- Joins screw actuators to their lugs on a stair-climbing wheelchair. The workshop must be able to take it out with hand tools.
- The actuator eye is 20 wide with a 10.1 bore.
- It sits between two lugs, each 4 thick with a 10.2 hole, 20.6 apart. Overall width is 28.6, measured from the outer face of the first lug, which is the datum.
- Beyond the far lug there is 12 of free length in the tightest place.
- Worst load: 8 kN across the pin, reversing, with slow turning of less than a quarter turn.
- Damp and dirty.
- 1,800 a year.

The eye fixes the diameter at 10, so the question is whether plain steel carries 8 kN. Each shear plane sees 4,000 / 78.5 = 51 MPa. Bending is worse: 4,000 N × 7.3 mm / 98 mm³ is about 300 MPa. Drawn 11SMnPb30 bar yields at about 400, so it serves without heat treatment. It also turns quickly, and 1,800 a year doesn't pay for heading tools. Zinc keeps the rust off.

A 14 × 3 head stops one end. At the other, a groove 8 in diameter takes a standard E-clip, which a screwdriver removes. The groove starts 0.4 beyond the far lug, so it is clear of the loaded length. The pin ends 4.5 past that lug, well inside the free 12. A 0.5 chamfer guides it through the holes.

CAD program (CadQuery, mm):

```python
"""Clevis pin."""

import cadquery as cq

LEAD_IN = 0.5
LUG_T = 4
PIN_D = 10
CLEVIS_GAP = 20.6

CLEVIS_W = CLEVIS_GAP + 2 * LUG_T
CLIP_GROOVE_D, CLIP_T = 8, 1  # DIN 6799 8
CLIP_GROOVE = (-CLEVIS_W - CLIP_T - 0.45, -CLEVIS_W - 0.4)

end = -CLEVIS_W - 4.5

groove = (
    cq.Workplane("XY", origin=(0, 0, CLIP_GROOVE[0]))
    .circle(PIN_D)
    .circle(CLIP_GROOVE_D / 2)
    .extrude(CLIP_GROOVE[1] - CLIP_GROOVE[0])
)

result = (
    cq.Workplane("XY")
    .circle(14 / 2)
    .extrude(3)
    .union(cq.Workplane("XY").circle(PIN_D / 2).extrude(end))
    .faces(">Z or <Z")
    .edges()
    .chamfer(LEAD_IN)
    .cut(groove)
)
```
